The rear bearing, holding brake and position sensor of a servo motor all hang on this piece; z runs back from its joint with the housing, a 154 H7 register 7 mm deep, with M8 screws at (-47.5, 81) and its quarter turns. A steel sleeve, 68.1 mm outside and lying from z = 2.5 to 20.5, holds the bearing and brings 765 N radially and 150 N rearward from a spring washer; the brake, 142.9 mm across, seats at z = 2 on three M5 screws on a 129 mm circle from 60°, and adds 84 N m and 35 W of heat. At z = 22 a cover closes on four M4 screws on a 106 mm circle at 45°, and at z = 28 the sensor's flat spring takes two M3 screws on a 75 mm circle at 15° and 195°; joints are IP67, there is no fan, and 3,000 are made yearly.

Heat and several seats on one axis shape this part. Die-cast A380 gives the fins and bosses in one shot. Spigot, brake recess and sleeve bore are then turned in one chucking, so they share an axis.

The brake's rim pilots in a 143 mm recess and its face lies flat on the seat at z = 2, which leads its 35 W into the casting. Radial fins 3 mm thick stand every 6° round the drum and give the heat to the air.

A 4 mm web joins hub and drum, with four ribs 3.6 mm thick. The sleeve's bore is 68 mm, 0.1 mm under the sleeve, for a shrink fit, and ends in a shoulder at z = 20.5 for the spring washer. The 6 mm spigot has an O-ring groove. An 88 mm boss, 2 mm high, centres the cover's gasket, and two 8 mm pads rise to z = 28 for the flat spring.

The part in FreeCAD (millimetres):

```python
"""End bracket."""

import math
import FreeCAD as App
import Part
from FreeCAD import Vector

SQUARE = 180
STOCK = 0.5  # left on die castings for machining
DRAFT, CORE_DRAFT, CAST_FILLET = 1.5, 3, 1
LEAD = 0.6  # lead-in chamfers
EDGE_BREAK = 0.3
PILOT_PLAY = 0.02  # off the diameter of a housing's spigot: the middle of h7, in an H7 register
CLEAR = {3: 3.4, 4: 4.5, 5: 5.5, 8: 9}  # clearance holes
PILOT_L = 6
SEAL_GROOVE_W = 2.65
SEAL_GROOVE_DEEP = 1.55
SEAL_LAND = 1.7
FLANGE_T = 20
TIE_AT = (-47.5, 81)
FRAME_L = 187
FRAME_END = FLANGE_T + FRAME_L
HOUSING_L = 39
HOUSING_END = FRAME_END + HOUSING_L
HOUSING_BORE = 154
BRACKET_L, BRACKET_R, BRACKET_T, BRACKET_DRUM_R = 22, 87, 5, 70
BRACKET_END = HOUSING_END + BRACKET_L
BRACKET_FLATS = (80.5, 83)  # across and upright
BRACKET_EAR_R = 8
BRACKET_FIN_STEP, BRACKET_FIN_T, BRACKET_FIN_HALF, BRACKET_FIN_R = 6, 3, 74, 81
BRACKET_WEB, BRACKET_RIB_SPAN, BRACKET_RIB_T, BRACKET_RIB_TURN = 4, (37, 67), 3.6, 15
BRAKE_SEAT, BRAKE_RECESS_D = 2, 143
REAR_BEARING, REAR_BEARING_X = (30, 62, 16), HOUSING_END + BRAKE_SEAT + 0.5  # 6206
LINER_SEAT_D = 68
BRACKET_BOSS_D, BRACKET_BOSS_H, BRACKET_HOLE_D = 88, 2, 46  # the boss guides the cover and its gasket
BRAKE_PCD, COVER_PCD = 129, 106
WAVE_GAP = 2
LINER_L = REAR_BEARING[2] + WAVE_GAP
COUPLING_X = BRACKET_END + 6
COUPLING_PCD = (46, 75)
COUPLING_TURN = 15
COUPLING_PAD_D = 8
ORIGIN, UP = Vector(0, 0, 0), Vector(0, 0, 1)


def polar(r, angle):
    return r * math.cos(math.radians(angle)), r * math.sin(math.radians(angle))


def turned(point, angle):
    c, s = polar(1, angle)
    return point[0] * c - point[1] * s, point[0] * s + point[1] * c


def circle_of(pcd, count, start=0):
    return [polar(pcd / 2, start + 360 * k / count) for k in range(count)]


def quarters(point):
    return [turned(point, 90 * k) for k in range(4)]


def lean(height, angle=DRAFT):
    return height * math.tan(math.radians(angle))


def half_section(points):
    """The (radius, z) outline of a round piece, ready to revolve about z."""
    corners = [Vector(r, 0, z) for r, z in points]
    return Part.Face(Part.makePolygon(corners + corners[:1]))


def discs(d, places, z, height, taper=0):
    """Round bosses or holes that start at z and narrow with the taper, their seams away from the axis."""
    pieces = []
    tip = d / 2 - lean(abs(height), taper)
    low, high = (d / 2, tip) if height > 0 else (tip, d / 2)
    for x, y in places:
        base = Vector(x, y, min(z, z + height))
        if taper:
            piece = Part.makeCone(low, high, abs(height), base)
        else:
            piece = Part.makeCylinder(d / 2, abs(height), base)
        piece.rotate(base, UP, math.degrees(math.atan2(y, x)))
        pieces.append(piece)
    return pieces


def rib(span, thickness, angle, z):
    """The foot of a radial rib between two radii."""
    corners = [turned(p, angle) for p in ((span[0], -thickness / 2), (span[1], -thickness / 2), (span[1], thickness / 2), (span[0], thickness / 2))]
    points = [Vector(x, y, z) for x, y in corners]
    return Part.makePolygon(points + points[:1])


def fin(span, thickness, angle, z, height):
    """A radial fin that stands on z, with draft all round."""
    d = lean(height)
    piece = Part.makeWedge(span[0], z, -thickness / 2, d - thickness / 2, span[0] + d,
                           span[1], z + height, thickness / 2, thickness / 2 - d, span[1] - d)
    piece.rotate(ORIGIN, Vector(1, 0, 0), 90)
    piece.rotate(ORIGIN, UP, angle)
    return piece


def slot(start, end, r, z):
    """A slot along x between two centres."""
    return Part.Wire([
        Part.LineSegment(Vector(start, -r, z), Vector(end, -r, z)).toShape(),
        Part.Arc(Vector(end, -r, z), Vector(end + r, 0, z), Vector(end, r, z)).toShape(),
        Part.LineSegment(Vector(end, r, z), Vector(start, r, z)).toShape(),
        Part.Arc(Vector(start, r, z), Vector(start - r, 0, z), Vector(start, -r, z)).toShape(),
    ])


def mouths(d, places, z, way):
    """The broken edges of holes, at 45 degrees."""
    return discs(d + 2 * EDGE_BREAK, places, z, way * EDGE_BREAK, 45)


def face_at(part, z):
    """The widest flat face at height z."""
    return max([f for f in part.Faces if isinstance(f.Surface, Part.Plane) and abs(f.CenterOfMass.z - z) < 0.01], key=lambda f: f.OuterWire.Length)


def pilot(d, foot, way):
    """A housing spigot with its O-ring groove and lead-in, from its foot to its tip."""
    r, tip = (d - PILOT_PLAY) / 2, foot + way * PILOT_L
    near, far = foot + way * SEAL_LAND, foot + way * (SEAL_LAND + SEAL_GROOVE_W)
    floor = d / 2 - SEAL_GROOVE_DEEP
    return [(r, foot), (r, near), (floor, near), (floor, far), (r, far), (r, tip - way * LEAD), (r - LEAD, tip)]


TIES, TIE_ANGLE = quarters(TIE_AT), math.degrees(math.atan2(TIE_AT[1], TIE_AT[0]))
BRAKE_SCREWS = circle_of(BRAKE_PCD, 3, 60)
COUPLING_SCREWS = circle_of(COUPLING_PCD[1], 2, COUPLING_TURN)
COVER_SCREWS = circle_of(COVER_PCD, 4, 45)
M3_DEEP = 7
M4_DEEP = 10
M5_DEEP = 12.5
BRACKET_PILOT = pilot(HOUSING_BORE, 0, -1)
LINER_FLOOR, BRACKET_BOSS_TOP, COUPLING_PAD_TOP = REAR_BEARING_X + LINER_L - HOUSING_END, BRACKET_L + BRACKET_BOSS_H, COUPLING_X - HOUSING_END
BRACKET_RECESS = [(BRAKE_RECESS_D / 2 + LEAD, -PILOT_L), (BRAKE_RECESS_D / 2, LEAD - PILOT_L), (BRAKE_RECESS_D / 2, BRAKE_SEAT), (LINER_SEAT_D / 2 + LEAD, BRAKE_SEAT),
                  (LINER_SEAT_D / 2, BRAKE_SEAT + LEAD), (LINER_SEAT_D / 2, LINER_FLOOR), (BRACKET_HOLE_D / 2 - 1, LINER_FLOOR)]
BRACKET_BOSS = [(BRACKET_BOSS_D / 2 - LEAD, BRACKET_BOSS_TOP), (BRACKET_BOSS_D / 2, BRACKET_BOSS_TOP - LEAD), (BRACKET_BOSS_D / 2, BRACKET_L)]


def bracket_casting():
    foot, end, tip, seat, web = -STOCK, BRACKET_L + STOCK, -PILOT_L - STOCK, BRAKE_SEAT - STOCK, BRACKET_L - BRACKET_WEB
    ring, bore, recess, boss, hole = HOUSING_BORE / 2 + STOCK, LINER_SEAT_D / 2 - STOCK, BRAKE_RECESS_D / 2 - STOCK, BRACKET_BOSS_D / 2 + STOCK, BRACKET_HOLE_D / 2
    casting = half_section([(bore, seat), (recess - 0.4, seat), (recess, tip), (ring, tip), (ring + 0.3, foot),
                            (BRACKET_R, foot), (BRACKET_R - 0.2, BRACKET_T), (BRACKET_DRUM_R + 1, BRACKET_T), (BRACKET_DRUM_R, BRACKET_T + 1),
                            (BRACKET_DRUM_R - 0.5, BRACKET_L - EDGE_BREAK), (BRACKET_DRUM_R - 0.5 - EDGE_BREAK - STOCK, end),
                            (boss + 0.1, end), (boss, BRACKET_BOSS_TOP), (hole, BRACKET_BOSS_TOP), (hole + 0.2, LINER_FLOOR - STOCK),
                            (bore - 0.6, LINER_FLOOR - STOCK)]).revolve(ORIGIN, UP, 360)
    # The hollow under the web, with its seams turned to where a screw boss and a rib cover them
    hollow = half_section([(0, seat), (65.4, seat), (64.6, web - 1), (63.5, web), (0, web)]).revolve(ORIGIN, UP, 360).rotated(ORIGIN, UP, 60)
    hub = half_section([(0, seat), (38.4, seat), (39.1, web - 1), (40.2, web), (0, web)]).revolve(ORIGIN, UP, 360).rotated(ORIGIN, UP, BRACKET_RIB_TURN)
    casting = casting.cut(hollow.cut(hub))

    for k in range(4):
        flat = BRACKET_FLATS[k % 2]
        corners = [Vector(flat, -SQUARE, foot), Vector(SQUARE, -SQUARE, foot), Vector(SQUARE, -SQUARE, end), Vector(flat - lean(end - foot, 2), -SQUARE, end)]
        side = Part.Face(Part.makePolygon(corners + corners[:1])).extrude(Vector(0, 2 * SQUARE, 0))
        casting = casting.cut(side.rotated(ORIGIN, UP, 90 * k))

    pieces = discs(COUPLING_PAD_D, COUPLING_SCREWS, BRACKET_BOSS_TOP, COUPLING_PAD_TOP + STOCK - BRACKET_BOSS_TOP, CORE_DRAFT)
    # ears under the four long screws
    reach = math.hypot(*TIE_AT)
    ear = Part.makeLoft([slot(reach - 12, reach, BRACKET_EAR_R, foot),
                         slot(reach - 12, reach, BRACKET_EAR_R - lean(BRACKET_T - foot, CORE_DRAFT), BRACKET_T)], True, True)
    pieces += [ear.rotated(ORIGIN, UP, TIE_ANGLE + 90 * k) for k in range(4)]
    # Ribs and screw bosses inside
    rib_end = seat + 1.5
    d = lean(web + 1 - rib_end, 2)
    for k in range(4):
        angle = 90 * k + BRACKET_RIB_TURN
        pieces.append(Part.makeLoft([rib(BRACKET_RIB_SPAN, BRACKET_RIB_T, angle, web + 1),
                                     rib((BRACKET_RIB_SPAN[0] + d, BRACKET_RIB_SPAN[1] - d), BRACKET_RIB_T - 2 * d, angle, rib_end)], True, True))
    pieces += discs(10.4, BRAKE_SCREWS, web + 1, seat - web - 1, DRAFT)
    pieces += discs(10, COVER_SCREWS, web + 1, -12, 2)
    casting = casting.multiFuse(pieces).removeSplitter()
    corners = [e for e in casting.Edges if abs(e.CenterOfMass.z - web) < 0.01 and all(abs(v.Z - web) < 0.01 for v in e.Vertexes)]
    casting = casting.makeFillet(CAST_FILLET, corners)
    casting = casting.cut(discs(3.9, BRAKE_SCREWS, seat, M5_DEEP + 1, 2) + discs(3.1, COVER_SCREWS, end, 1 - M4_DEEP, 2.5))
    # Radial fins, cut back to a square on the four sides
    fins = []
    for angle in range(0, 360, BRACKET_FIN_STEP):
        off = min(angle % 90, -angle % 90)
        reach = min(BRACKET_FIN_HALF / math.cos(math.radians(off)), BRACKET_R - 1) if off <= 30 else BRACKET_FIN_R
        fins.append(fin((BRACKET_DRUM_R - 3, reach), BRACKET_FIN_T, angle, BRACKET_T - 1, BRACKET_L - BRACKET_T + 0.5))
    return casting.multiFuse(fins).removeSplitter()


machined = half_section([*BRACKET_RECESS, (BRACKET_RECESS[-1][0], COUPLING_PAD_TOP), (BRACKET_BOSS[0][0], COUPLING_PAD_TOP), *BRACKET_BOSS,
                         (SQUARE, BRACKET_L), (SQUARE, 0), *BRACKET_PILOT]).revolve(ORIGIN, UP, 360)
bracket = bracket_casting().common(machined)
bracket = bracket.cut(discs(CLEAR[8], TIES, 0, BRACKET_T)
                      + discs(5, BRAKE_SCREWS, BRAKE_SEAT, M5_DEEP)
                      + discs(4, COVER_SCREWS, BRACKET_L, -M4_DEEP)
                      + discs(3, COUPLING_SCREWS, COUPLING_PAD_TOP, -M3_DEEP))
for z, way in ((0, 1), (BRACKET_T, -1)):
    bracket = bracket.cut(mouths(CLEAR[8], TIES, z, way))
bracket = bracket.removeSplitter()
bracket = bracket.makeChamfer(EDGE_BREAK, face_at(bracket, 0).OuterWire.Edges)

result = bracket
Part.show(result)
```
